Spinning at up to 51,700 rpm unloaded on a full pack, this is the outer rotor housing of a small drone motor; it ties the magnet ring to the shaft and carries the propeller. Heights are from the arm's top face. The steel ring is 26.68 mm across, from z 5 to 14.3, and the motor's feet below reach z 3.3. The shaft is 5.025 mm where it is pressed in, with a 7.6 mm collar below that seat; its propeller thread starts at z 25. The windings reach z 15.3. A propeller with a hub 13 mm across and 7.2 mm high is clamped on top by a nut. Thrust is 15 N and torque peaks at 0.2 N m. The windings need cooling air, at up to 40 °C; 8,000 a year.

Balance comes first at this speed. Ring seat, shaft bore and barrel are turned in one chucking, so they share an axis. I use 7075 for its strength at low mass.

The ring seat is 26.6 mm, a 0.08 mm press, and ends in a step at z 14.3. The barrel bulges to 29 mm, with 1.2 mm of wall at the widest point and about half a millimetre near the lower edge; the steel ring does the holding there.

The web starts at z 15.7, 0.4 mm above the windings. It thickens from 1.6 mm near the rim to 2.8 mm at the hub. The shaft's 0.025 mm press there holds about 2.5 N m, against the 0.2 N m peak. The 12 mm seat for the propeller is at z 18.5, so the hub ends at z 25.7, just past the start of the thread.

Five windows and five open sectors are milled through the web for cooling air.

The part in FreeCAD (millimetres):

```python
"""Motor bell."""

import math
import FreeCAD as App
import Part
from FreeCAD import Vector

RING_D = 26.6
Z_RING = (5, 14.3)
Z_BELL, Z_BELL_WEB, Z_BELL_RIM, Z_BELL_TOP = 4.6, 15.7, 17, 18.5
BELL_D, BELL_D_LOW, BELL_D_HIGH, BELL_Z_WIDE, BELL_ROOM, BELL_PAD_D = 29, 27.6, 26.9, 10.3, 24, 12
WINDOWS, WINDOW_R, WINDOW_BEVEL = 5, 0.8, 0.25
BELL_WINDOW = [(6.3, -1.4), (8.3, -3), (12.4, -1.9), (12.4, 1.9), (8.3, 3), (6.3, 1.4)]
BELL_SECTOR = [(6.3, -1), (8.7, -1.1), (11.5, -4.6), (12.4, -1.6), (12.4, 1.6), (11.5, 4.6), (8.7, 1.1), (6.3, 1)]
SHAFT_D = 5


def turned(points, angle):
    c, s = math.cos(math.radians(angle)), math.sin(math.radians(angle))
    return [(u * c - v * s, u * s + v * c) for u, v in points]


def outline(points, radius, z):
    """Face at height z with every corner rounded."""
    corners = [Vector(x, y, z) for x, y in points]
    arcs = []
    for i, corner in enumerate(corners):
        back = (corners[i - 1] - corner).normalize()
        ahead = (corners[(i + 1) % len(corners)] - corner).normalize()
        half = back.getAngle(ahead) / 2
        reach = radius / math.tan(half)
        middle = (back + ahead).normalize() * (radius / math.sin(half) - radius)
        arcs.append((corner + back * reach, corner + middle, corner + ahead * reach))
    edges = []
    for i, (start, middle, end) in enumerate(arcs):
        edges.append(Part.Arc(start, middle, end).toShape())
        edges.append(Part.LineSegment(end, arcs[(i + 1) % len(arcs)][0]).toShape())
    return Part.Face(Part.Wire(edges))


def bell_openings():
    """One window and the open sector beside it."""
    z = Z_BELL_WEB - 0.5
    return [outline(BELL_WINDOW, WINDOW_R, z),
            outline(turned(BELL_SECTOR, 180 / WINDOWS), WINDOW_R, z)]


bore = SHAFT_D / 2

# the profile lies on the -x side, so the seam runs through an open sector
side = Part.Arc(Vector(-BELL_D_LOW / 2, 0, Z_BELL),
                Vector(-BELL_D / 2, 0, BELL_Z_WIDE),
                Vector(-BELL_D_HIGH / 2, 0, Z_BELL_RIM)).toShape()
section = [(BELL_D_HIGH / 2, Z_BELL_RIM), (BELL_PAD_D / 2, Z_BELL_TOP), (bore, Z_BELL_TOP),
           (bore, Z_BELL_WEB + 0.2), (bore + 0.15, Z_BELL_WEB), (BELL_ROOM / 2, Z_BELL_WEB),
           (BELL_ROOM / 2, Z_RING[1]), (RING_D / 2, Z_RING[1]), (RING_D / 2, Z_BELL + 0.3),
           (RING_D / 2 + 0.15, Z_BELL), (BELL_D_LOW / 2, Z_BELL)]
inside = Part.makePolygon([Vector(-r, 0, z) for r, z in section])
profile = Part.Face(Part.Wire([side] + inside.Edges))
bell = profile.revolve(Vector(0, 0, 0), Vector(0, 0, 1), 360)

openings = [face.extrude(Vector(0, 0, 4)) for face in bell_openings()]
bell = bell.cut([opening.rotated(Vector(0, 0, 0), Vector(0, 0, 1), i * 360 / WINDOWS)
                 for i in range(WINDOWS) for opening in openings])

# the windows have the shortest wires on the conical top
spokes = max([face for face in bell.Faces if isinstance(face.Surface, Part.Cone)], key=lambda face: face.Area)
windows = sorted(spokes.Wires, key=lambda wire: wire.Length)[:WINDOWS]
bell = bell.makeChamfer(WINDOW_BEVEL, [edge for wire in windows for edge in wire.Edges])

result = bell
Part.show(result)
```
